An electric actuator lifts a robot's arm. Its rear eye is held between two of these pieces on a 3 mm aluminium deck. 600 a year.
- Eye: 20 mm wide, on a 6 mm pin 24 mm above the deck. The inner faces of the pair stand 21 mm apart.
- The actuator pushes with up to 500 N, shared by the pair, and swings from 10° to 64° above level.
- Its gear case, 40 mm across and wider than the pair, begins 14 mm from the pin and must stay clear throughout.
- On the deck, other parts begin 16 mm behind the pin, and a grommet 28.5 mm to each side of the actuator's centre line.
- The deck may be drilled. Dry dust.

Each side needs a cheek for the pin and a foot for the deck: one L of 2 mm stainless sheet, laser-cut and bent once. One shape serves both sides.

The cheek ends in an 8 mm radius round a 6.2 mm hole. Below, it widens to 30 mm, but only up to 12 mm above the deck. Shoulders about 19.5 mm up or higher would meet the gear case. At 10° these corners reach 12.6 mm along the actuator, against 14.

The foot is 17.5 mm wide, which ends it 0.5 mm short of the grommet, with one M4 hole 11 mm from the inner face. Near level each cheek takes about 246 N. Tipping over the 15 mm half length pulls the screw with 246 x 24 / 15 = 390 N. From screw to bend is 7 mm, so the foot sees about 2750 / 20 = 137 MPa, under the 205 of 304.

The model, in CadQuery:

```python
"""Actuator bracket."""

import cadquery as cq

SHEET = 2  # stainless sheet
BEND_R = 2
CLEAR = {3: 3.4, 4: 4.5, 5: 5.5, 6: 6.6}  # ISO 273, medium
DECK_Z = 112
EYE_Z = 136
PIN_HOLE = 6.2
BRACKET_L, BRACKET_FOOT, BRACKET_SCREW, BRACKET_R, BRACKET_SKIRT = 30, 17.5, 11, 8, 12


BRACKET_H = EYE_Z - DECK_Z


def bent_strip():
    """The bent sheet, at its full width."""
    top = BRACKET_H + BRACKET_R
    bend = BEND_R + SHEET
    return (
        cq.Workplane("XZ")
        .moveTo(0, top)
        .lineTo(0, bend)
        .tangentArcPoint((bend, 0), relative=False)
        .lineTo(BRACKET_FOOT, 0)
        .lineTo(BRACKET_FOOT, SHEET)
        .lineTo(bend, SHEET)
        .tangentArcPoint((SHEET, bend), relative=False)
        .lineTo(SHEET, top)
        .close()
        .extrude(BRACKET_L / 2, both=True)
    )


def bracket_cheek():
    return (
        cq.Workplane("YZ")
        .moveTo(-BRACKET_L / 2, 0)
        .lineTo(BRACKET_L / 2, 0)
        .lineTo(BRACKET_L / 2, BRACKET_SKIRT)
        .lineTo(BRACKET_R, BRACKET_H)
        .threePointArc((0, BRACKET_H + BRACKET_R), (-BRACKET_R, BRACKET_H))
        .lineTo(-BRACKET_L / 2, BRACKET_SKIRT)
        .close()
        .moveTo(0, BRACKET_H)
        .circle(PIN_HOLE / 2)
        .extrude(BRACKET_FOOT, both=True)
    )


def make_actuator_bracket():
    screw_hole = cq.Workplane("XY").center(BRACKET_SCREW, 0).circle(CLEAR[4] / 2).extrude(SHEET)
    return bent_strip().intersect(bracket_cheek()).cut(screw_hole)


result = make_actuator_bracket()
```
